The front pressure gauge needs a line from the valve block. Take the floor of the block's socket as datum, with x right, y back and z up, in mm.

That socket opens forwards; the gauge's opens backwards, with its floor at (82, -237.5, 76). Each takes 3.2 mm tube, 9 deep, in brass. A rubber-lined clip for the same tube is fixed at (54, -83, 50). It holds the tube square to the y axis, rising to the right at 43°.

Below the line stands a compressor capsule, radius 70 about x = 14, y = -177, with its top at z = 65.

Helium is at 20 bar, tested at 39, with hardly any flow. The cabinet shakes at 48 and 96 Hz for years, and the line must not ring at either. Quantity: 400 a year.

Only pressure has to pass, so a capillary with a 1.6 mm bore is enough. Soft copper bends by hand tool and brazes into both brass sockets. At 39 bar the pressure puts at most 6.5 MPa on its 0.8 mm wall, at the bore.

Vibration decides the route. Clamped only at its ends, a straight tube of the pipe's full length, 341 mm, would ring at about 98 Hz, almost exactly twice the running speed. The pipe is therefore led through the clip. It runs 83 mm forward, turns onto the clip's 43° slant for 112 mm, and then runs 155 mm forward to the gauge.

The clip grips the slant 74 mm from its lower corner. The longest free length is then about 190 mm, which as a straight tube would ring near 320 Hz. The bend lowers that, so the result is to be tested.

Both bends have a 10 mm radius. The last run passes 9 mm above the capsule's top.

The part in FreeCAD (millimetres):

```python
"""Gauge pipe."""

import math

import FreeCAD as App
import Part
from FreeCAD import Vector

CAPILLARY = 3.2
QUARTER = 6.35
THREE_EIGHTHS = 9.525
HALF = 12.7
TUBE_WALL = 0.8
TUBE_BEND_R = {CAPILLARY: 10, QUARTER: 14, THREE_EIGHTHS: 20, HALF: 25.4}
SOCKET = 9
P_CLIP_T = 0.8  # thickness of the band
P_CLIP_LINER = 1.5  # thickness of the rubber under the band
SPACER_L = 70
FASCIA_Y = 2.5
GAUGE_AT = (115, 355)
GAUGE_STEM_END = -47
GAUGE_WASHER_T, GAUGE_NIPPLE_L = 1, 28  # DIN 16284 union
BLOCK_X, BLOCK_Y, BLOCK_Z = 50, 317, 264
BLOCK_W = 38
VALVE_PITCH = 34
HIGH_Z = 15
COUPLING_Z = BLOCK_Z + HIGH_Z


def route(tube, start, *moves):
    """A pipe: its diameter and the corners of its centre line. Each move names the coordinates that change."""
    points = [Vector(*start)]
    for move in moves:
        last = points[-1]
        points.append(Vector(move.get("x", last.x), move.get("y", last.y), move.get("z", last.z)))
    return tube, points


BLOCK_PORT_X, BLOCK_SOCKET_Y = BLOCK_X - VALVE_PITCH / 2, BLOCK_W / 2 - SOCKET
SPACER_END_Y = BLOCK_Y - BLOCK_W / 2 - SPACER_L
GAUGE_RUN_Y = SPACER_END_Y - P_CLIP_T - P_CLIP_LINER - CAPILLARY / 2
GAUGE_PIPE = route(CAPILLARY, (BLOCK_PORT_X, BLOCK_Y - BLOCK_SOCKET_Y, COUPLING_Z), dict(y=GAUGE_RUN_Y), dict(x=GAUGE_AT[0], z=GAUGE_AT[1]),
                   dict(y=FASCIA_Y - GAUGE_STEM_END + GAUGE_WASHER_T + GAUGE_NIPPLE_L - SOCKET))


def bent_path(points, radius):
    """The centre line through the points, with an arc at each inner corner."""
    edges = []
    start = points[0]
    for before, corner, after in zip(points, points[1:], points[2:]):
        a = (before - corner).normalize()
        b = (after - corner).normalize()
        half = a.getAngle(b) / 2
        setback = radius / math.tan(half)
        arc_start = corner + a * setback
        arc_end = corner + b * setback
        arc_mid = corner + (a + b).normalize() * (radius / math.sin(half) - radius)
        edges.append(Part.LineSegment(start, arc_start).toShape())
        edges.append(Part.Arc(arc_start, arc_mid, arc_end).toShape())
        start = arc_end
    edges.append(Part.LineSegment(start, points[-1]).toShape())
    return Part.Wire(edges)


def sweep_circle(path, start, direction, r):
    profile = Part.Wire([Part.Circle(start, direction, r).toShape()])
    return path.makePipeShell([profile], True, False)


pipe = GAUGE_PIPE
wall = TUBE_WALL

d, points = pipe[0], [p - pipe[1][0] for p in pipe[1]]
path = bent_path(points, TUBE_BEND_R[d])
direction = points[1] - points[0]
outside = sweep_circle(path, points[0], direction, d / 2)
bore = sweep_circle(path, points[0], direction, d / 2 - wall)
tube = outside.cut(bore)

result = tube
Part.show(result)
```
